- Closes a crossed roller row from below and joins a table to its gear. Datum: rollers' plane, z = 0.
- 28 rollers, 5.5 x 5.3 mm, on a 49.6 mm circle, axes at ±45°.
- Table ring above: 70 mm outside, its face at z = 0; must be centred without play.
- Gear below: 55 mm bore, top face at z -6; also centred without play.
- On a 63.5 mm circle, at 20° steps from 10°, 12 M3 screws and two 3 mm pins (170°, 350°) pass from gear to table. Four more M3 screws, at 50°, 110°, 230° and 290°, must hold this part before the gear is fitted, with their heads above z -6.
- Clearances: fixed sleeve 48.98 mm; housing hub's top at z -8.5; housing wall 79 mm; seal underside at z 2.5.
- Static load: 369 N m tilt or 3,800 N. Make 1,200 yearly.

With every screw passing through, this ring needs no threads. It can be hard all through, so I use 100Cr6: turned, drilled, quenched and ground.

The lower flank runs at 45° from the rollers' plane to a 50.2 mm bore. Two pilots carry the centring. A rim 2 mm high, ground to 69.99 mm inside, grips the 70 mm table ring. A spigot of 55.01 mm, 1.5 mm long, fills the gear's bore. Both are 0.01 mm tight and add no play to the run-out.

The rim makes the outside 73 mm, which leaves 3 mm to the housing wall and 0.5 mm under the seal. The spigot ends 1 mm above the housing hub. Four counterbores, 6 mm wide and 3.3 deep, sink the early screws below the gear's seat; the other 14 holes are plain, 3.2 mm.

The model, in build123d:

```python
"""Race ring. The lower flank of the outer race. Origin in the rollers' plane."""

from math import cos, hypot, radians, sin, sqrt
from build123d import *

LEAD = 0.5  # half the chamfer at the foot of the outside
SNUG = 0.01  # interference of a pilot that sets the gear's run-out
SINK = 0.3  # chamfer on the edges of rim, spigot and bore
ROOT_R = 0.5  # inside corners of hardened pieces
HEAD_BORE = {3: 6, 4: 7.5}
HEAD_DEPTH = 3.3  # counterbore of an M3 cap screw
ROW_D = 49.6
ROLLER_D = 5.5
VEE = ROLLER_D / sqrt(2)  # from the rollers' circle to the point of each vee
RACE_GAP = 0.6  # between outer and inner race; it leaves the flank longer than a roller's straight part
RACE_OUT_D = ROW_D + RACE_GAP
RING_D = 70
BOLT_ANGLES = range(10, 360, 20)  # the places for screws and pins through this ring
BOLT_PCD, BOLT_CLEAR = 63.5, 3.2  # ISO 273 fine
RACE_SCREW_ANGLES = (50, 110, 230, 290)
GEAR_PIN_ANGLES = (170, 350)
GEAR_SCREW_ANGLES = [a for a in BOLT_ANGLES if a not in RACE_SCREW_ANGLES + GEAR_PIN_ANGLES]
RACE_RING_D, RACE_RING_H, RACE_LIP_H = 73, 6, 2
GEAR_BORE, GEAR_PILOT_H = 55, 1.5


def circle_points(d, angles):
    return [(d / 2 * cos(radians(a)), d / 2 * sin(radians(a))) for a in angles]


GEAR_SCREWS = circle_points(BOLT_PCD, GEAR_SCREW_ANGLES)
RACE_SCREWS = circle_points(BOLT_PCD, RACE_SCREW_ANGLES)
GEAR_PINS = circle_points(BOLT_PCD, GEAR_PIN_ANGLES)


def from_below(points, z):
    """Places of holes that go up from height z."""
    return Locations(*[Location((x, y, z), (180, 0, 0)) for x, y in points])


def round_corners(section, *corners, radius=ROOT_R):
    """Rounds those corners of the section that is being drawn."""
    fillet([v for v in section.vertices() if any(hypot(v.X - r, v.Y - z) < 0.001 for r, z in corners)], radius)


r, lip, bore, pilot = RACE_RING_D / 2, (RING_D - SNUG) / 2, RACE_OUT_D / 2, (GEAR_BORE + SNUG) / 2
under, end = -RACE_RING_H, -RACE_RING_H - GEAR_PILOT_H
with BuildPart() as ring:
    with BuildSketch(Plane.XZ) as section:
        Polygon((ROW_D / 2 + VEE, 0), (lip, 0), (lip, RACE_LIP_H - SINK), (lip + SINK, RACE_LIP_H), (r - SINK, RACE_LIP_H),
                (r, RACE_LIP_H - SINK), (r, under + 2 * LEAD), (r - 2 * LEAD, under), (pilot, under), (pilot, end + SINK),
                (pilot - SINK, end), (bore + SINK, end), (bore, end + SINK), (bore, RACE_GAP / 2 - VEE), align=None)
        round_corners(section, (lip, 0), (pilot, under))
    revolve(axis=Axis.Z)
    with from_below(RACE_SCREWS, under):
        CounterBoreHole(BOLT_CLEAR / 2, HEAD_BORE[3] / 2, HEAD_DEPTH, RACE_RING_H)
    with from_below(GEAR_SCREWS + GEAR_PINS, under):
        Hole(BOLT_CLEAR / 2, RACE_RING_H)

result = ring.part
```
